Under the column of a rolling table, a thin deck plate needs stiffening across to the two side beams. Design that stiffener; there are two per table, at 80 mm either side of the column's axis, so 400 a year.

Datum: the deck's underside on the centreline, y across, z up. The deck is 4 mm thick and ends at y = ±189. Each beam is an inverted channel in 4 mm sheet. The underside of its top is at z = 40, flat from y = 207 to 307. Its inner flange slopes down to z = -1.6 at about y = 189 to 193, and its outer flange clears y = 310. The beams stand on castors at y = ±290, whose wheels can trail 40 mm further out. Each castor pushes up with as much as 910 N.

One rib takes up to 4,400 N downward, half at each of y = ±78. An equipment pan hangs between the ribs, 148 mm wide. Keep 100 mm off the floor, which is 181 mm below the datum.

The load has to pass below the beam's inner flange and up to the flat inside its top, so the rib is cranked rather than straight. It is one laser-cut profile in 6 mm S235, welded to deck and beams and powder coated with the base.

Under the deck it is 44 mm deep, which leaves 137 mm to the floor. Beyond the deck it dips 2 mm to pass the flange, then rises to z = 40 and meets the beam's top from y = 209 to 307.

The narrowest place is just past the flange, 36 mm measured square to the sloping lower edge, with a section modulus of 1,296 mm³. If the beam pushes back at the middle of its flat and the deck's own welds carry nothing, the stress there is 2,200 x 56 / 1,296 = 95 MPa, against a yield of 235. But the castors push up outside that middle, and the beam, an open channel, passes their twist on to the rib. With the wheels trailing outward that adds 910 x 73 / 1,296 = 51 MPa, which makes 146 MPa. With its lower edge 12 mm higher, at 32 mm under the deck, the rib would be too weak: the narrow place would be 25 mm, with a section modulus of 625 mm³ and a stress of 303 MPa. The rib still needs a load test. At 6 mm thick, the two ribs leave 154 mm between them for the pan.

The model, in OpenSCAD:

```openscad
// Base rib. Runs under the deck and up into both beams.
//
// Drawn flat: x is across the table, y is up from the deck's underside, and the thickness is along z.

$fn = 96;

BEAM_T = 4;
BEAM_W = 100;
BEAM_Y = 257;
BEAM_Z = 225;
BEAM_BEND = 75;
DECK_Z = 181;
DECK_W = 2 * (BEAM_Y - BEAM_W / 2 - 2 * BEAM_T * tan(BEAM_BEND / 2) - (BEAM_Z - DECK_Z) / tan(BEAM_BEND));
PLATE_T = 6;
RIB_DEPTH = 44;

near = BEAM_Y - BEAM_W / 2;
far = BEAM_Y + BEAM_W / 2;
top = BEAM_Z - BEAM_T - DECK_Z;
half = [
    [near - 20, -RIB_DEPTH],
    [far, -2],
    [far, top],
    [near + 2, top],
    [near - 10, -2],
    [DECK_W / 2 - 2, -2],
    [DECK_W / 2 - 4, 0],
];

module rib() {
    linear_extrude(PLATE_T)
        polygon(concat(half, [for (i = [len(half) - 1 : -1 : 0]) [-half[i][0], half[i][1]]]));
}

rib();
```
